A Bowden sheath ends above the ankle of an exoskeleton, and its thrust must go into the upright. One design serves front and rear. Heights are from the ankle axis.

- Upright: 22 mm square aluminium tube, 1.6 mm wall, R3 corners. It has 4.1 mm cross holes at 49.5 and 63.5 mm, and between them a slot 12 wide and 4 high, centred at 56.5.
- A front and a rear bracket share two M4 x 35 cap screws with lock nuts, 7 mm across heads and flats.
- The 2 mm cable runs to a pulley of 40 mm radius along a tangent 12° from vertical. The pulley's rim sweeps 41.5 mm radius.
- A hollow M5 adjuster on that line, with a standard nut 8 mm across flats and 4.7 high, moves 6 mm.
- A 13 mm knob sits round it at 80 mm height. It has six flutes of 1.7 mm radius, centred 7.1 mm from its axis, and must be kept from turning.
- Sheath thrust: 750 N, toward the ankle.
- 120 a year.

Repeated thrusts of 750 N would make nylon creep, so the bracket is milled from 6061-T6. Friction under two screws is not trusted with the thrust. A key enters the tube's slot and bears on its lower edge: 734 N on 7.8 × 1.6 mm is about 59 MPa.

The base is 18 mm wide and reaches the tube's corners, so the screws don't dent the wall. A 7.2 mm slot takes either screw heads or nuts and stops the nuts turning, which lets one piece serve both sides.

The head leans 12°, so the cable runs straight to the pulley. The M5 nut slides into a window through the head. The window's back stands 0.05 mm from a flat and stops rotation, and its floor takes the thrust. Two drilled corners let the nut seat fully. Two lugs, 1.8 mm high, stand in the knob's flutes. Below the head both cheeks lie 1.7 mm back.

The part in build123d (millimetres):

```python
"""Sheath bracket."""

import math
from build123d import *

PLAY = 0.2  # of the key in the tube's slot, at each end and above it
TUBE = 22
TUBE_WALL = 1.6
FACE = TUBE / 2
WINDOW_Z = (27, 44)
PULLEY_R = 40
BRACKET_W, BRACKET_SLOT, BRACKET_BEVEL = 14, 7.2, 0.8
CHEEK_DEEP, CHEEK_BACK, CHEEK_KNEE, CHEEK_TOP, CHEEK_R = 1.7, 17, 63, (-2.5, -10), 3  # each cheek lies back from the head and the spine
BRACKET_FOOT, BRACKET_FRONT = (23.5, 44.5), (8.3, -8)
BRACKET_BASE, BRACKET_BASE_W = 3, 18  # its base reaches the tube's corners, so the screws don't dent the wall
SEAT_Z, SEAT_TILT = 80, 12  # the adjuster's axis is a tangent of the pulley, so the cable leaves it straight
SEAT = ((PULLEY_R - SEAT_Z * math.sin(math.radians(SEAT_TILT))) / math.cos(math.radians(SEAT_TILT)), SEAT_Z)
BRACKET_SCREWS = (49.5, 63.5)
BRACKET_MID, BRACKET_KEY, BRACKET_KEY_H = sum(BRACKET_SCREWS) / 2, (12, 4), TUBE_WALL + 0.5  # a key in the tube's wall takes the sheath's thrust
BRACKET_POCKETS = [(WINDOW_Z[0], BRACKET_MID - 1 - BRACKET_SLOT / 2), (BRACKET_MID + 1 + BRACKET_SLOT / 2, BRACKET_SCREWS[1] + 3)]  # the cable's slot, either side of its rib
BRACKET_DRILL, RIB_NOTCH, ADJUSTER_HOLE = 4.3, 4, 5.4
NUT_BACK, NUT_FLOOR, NUT_WINDOW, NUT_WINDOW_R = -4.05, -7.4, (10, 4.9), 1.2  # the nut slides into a window across the head, whose back keeps it from turning
NUT_RELIEF_D, NUT_RELIEF_IN = 2, 0.6  # the two corners behind the nut are drilled out
LUG_H, LUG_D = 1.8, 2.6
ADJUSTER_SHANK = 21
ADJUSTER_OUT = 12.5
ADJUSTER_TRAVEL = 6
KNOB_D = 13
LUG_Y = KNOB_D / 2 + 0.45
X = Vector(1, 0, 0)


def side(x):
    """Sketch plane across the ankle axis: its coordinates are y and z."""
    return Plane.YZ.offset(x)


def front(y):
    """Sketch plane whose coordinates are x and z; it extrudes toward -y."""
    return Plane.XZ.offset(-y)


def along(at, way):
    """A place whose z points that way."""
    return Plane(at, z_dir=way).location


def rod(d, start, end, mode=Mode.ADD):
    run = Vector(end) - Vector(start)
    with Locations(along(Vector(start) + run / 2, run)):
        Cylinder(d / 2, run.length, mode=mode)


def bore(d, start, end):
    rod(d, start, end, Mode.SUBTRACT)


def outline(points):
    """A polygon, whichever way round its points run."""
    area = sum(a[0] * b[1] - b[0] * a[1] for a, b in zip(points, [*points[1:], points[0]]))
    return points if area > 0 else points[::-1]


def shape(points, mode=Mode.ADD):
    Polygon(*outline(list(points)), align=None, mode=mode)


def capsule(a, b, r):
    with Locations(((a[0] + b[0]) / 2, (a[1] + b[1]) / 2)):
        SlotCenterToCenter(math.dist(a, b), 2 * r, rotation=math.degrees(math.atan2(b[1] - a[1], b[0] - a[0])))


TENSIONER = Location((0, *SEAT), (SEAT_TILT, 0, 0))  # of the front bracket: z along the adjuster, 0 on the bracket's top
ON_SEAT = Location(SEAT, SEAT_TILT)  # the same, seen from the side


def on_seat(out, up):
    return tuple((TENSIONER * Pos(0, out, up)).position)[1:]


def cable_at(z):
    """Where the front cable passes that height."""
    return 0, SEAT[0] + (SEAT_Z - z) * math.tan(math.radians(SEAT_TILT)), z


def bracket_profile():
    """Its side view, from the back of its top round to the back of its foot."""
    top = (FACE, SEAT_Z - (SEAT[0] - FACE) * math.tan(math.radians(SEAT_TILT)))
    return [top, on_seat(BRACKET_FRONT[0], 0), on_seat(*BRACKET_FRONT), BRACKET_FOOT, (FACE, BRACKET_FOOT[1])]


def cheek_line():
    """Where a cheek ends: up along the spine, then under the head; both ends run out past the bracket."""
    with BuildLine() as line:
        FilletPolyline((CHEEK_BACK, BRACKET_FOOT[1] - CHEEK_R), (CHEEK_BACK, CHEEK_KNEE), on_seat(*CHEEK_TOP), on_seat(BRACKET_FRONT[0] + CHEEK_R, CHEEK_TOP[1]), radius=CHEEK_R)
    return line.wire()


def cheek():
    line = cheek_line()
    with BuildSketch() as plan:
        with BuildLine():
            add(line)
            Polyline(line @ 1, ((line @ 1).X, (line @ 0).Y), line @ 0)
        make_face()
    return plan.face()


def nut_window():
    """About the adjuster's axis, on the bracket's top."""
    with BuildSketch() as window:
        with Locations((NUT_BACK, NUT_FLOOR)):
            RectangleRounded(*NUT_WINDOW, NUT_WINDOW_R, align=Align.MIN)
    return window.face()


NUT_RELIEFS = [(NUT_BACK + NUT_RELIEF_IN, NUT_FLOOR + up) for up in (NUT_RELIEF_IN, NUT_WINDOW[1] - NUT_RELIEF_IN)]


def bracket_key():
    """Its lower edge bears in the tube's slot."""
    return Pos(0, BRACKET_MID - PLAY / 2) * SlotOverall(BRACKET_KEY[0] - 2 * PLAY, BRACKET_KEY[1] - PLAY, mode=Mode.PRIVATE)


floor, profile = FACE + BRACKET_BASE, bracket_profile()
with BuildPart() as bracket:
    with BuildSketch(side(0)):
        shape(profile)
    extrude(amount=BRACKET_W / 2, both=True)
    chamfer(bracket.edges().filter_by(Axis(TENSIONER)), BRACKET_BEVEL)  # the brow
    for s in (-1, 1):
        extrude(side(s * (BRACKET_W / 2 - CHEEK_DEEP)) * cheek(), amount=CHEEK_DEEP, dir=s * X, taper=-45, mode=Mode.SUBTRACT)
    with BuildSketch(side(0)):
        shape(profile)
        with Locations((floor, SEAT_Z)):
            Rectangle(2 * TUBE, 2 * SEAT_Z, align=(Align.MIN, Align.CENTER), mode=Mode.SUBTRACT)
    extrude(amount=BRACKET_BASE_W / 2, both=True)
    with BuildSketch(front(floor)):  # the slot takes the screws' heads, and keeps their nuts from turning
        for low, high in BRACKET_POCKETS:
            capsule((0, low), (0, high), BRACKET_SLOT / 2)
    extrude(amount=-TUBE, mode=Mode.SUBTRACT)
    bore(RIB_NOTCH, cable_at(BRACKET_MID - 5), cable_at(BRACKET_MID + 5))
    for z in BRACKET_SCREWS:
        bore(BRACKET_DRILL, (0, FACE, z), (0, floor, z))
    with BuildSketch(front(FACE)):
        add(bracket_key())
    extrude(amount=BRACKET_KEY_H)
    with BuildSketch(side(0) * ON_SEAT):
        add(nut_window())
        with Locations(*NUT_RELIEFS):
            Circle(NUT_RELIEF_D / 2)
    extrude(amount=BRACKET_W / 2, both=True, mode=Mode.SUBTRACT)
    with Locations(TENSIONER):
        bore(ADJUSTER_HOLE, (0, 0, 0), (0, 0, ADJUSTER_OUT - ADJUSTER_SHANK - ADJUSTER_TRAVEL))
        for s in (-1, 1):  # two lugs stand in the knob's flutes
            rod(LUG_D, (0, s * LUG_Y, -0.5), (0, s * LUG_Y, LUG_H))

result = bracket.part
```
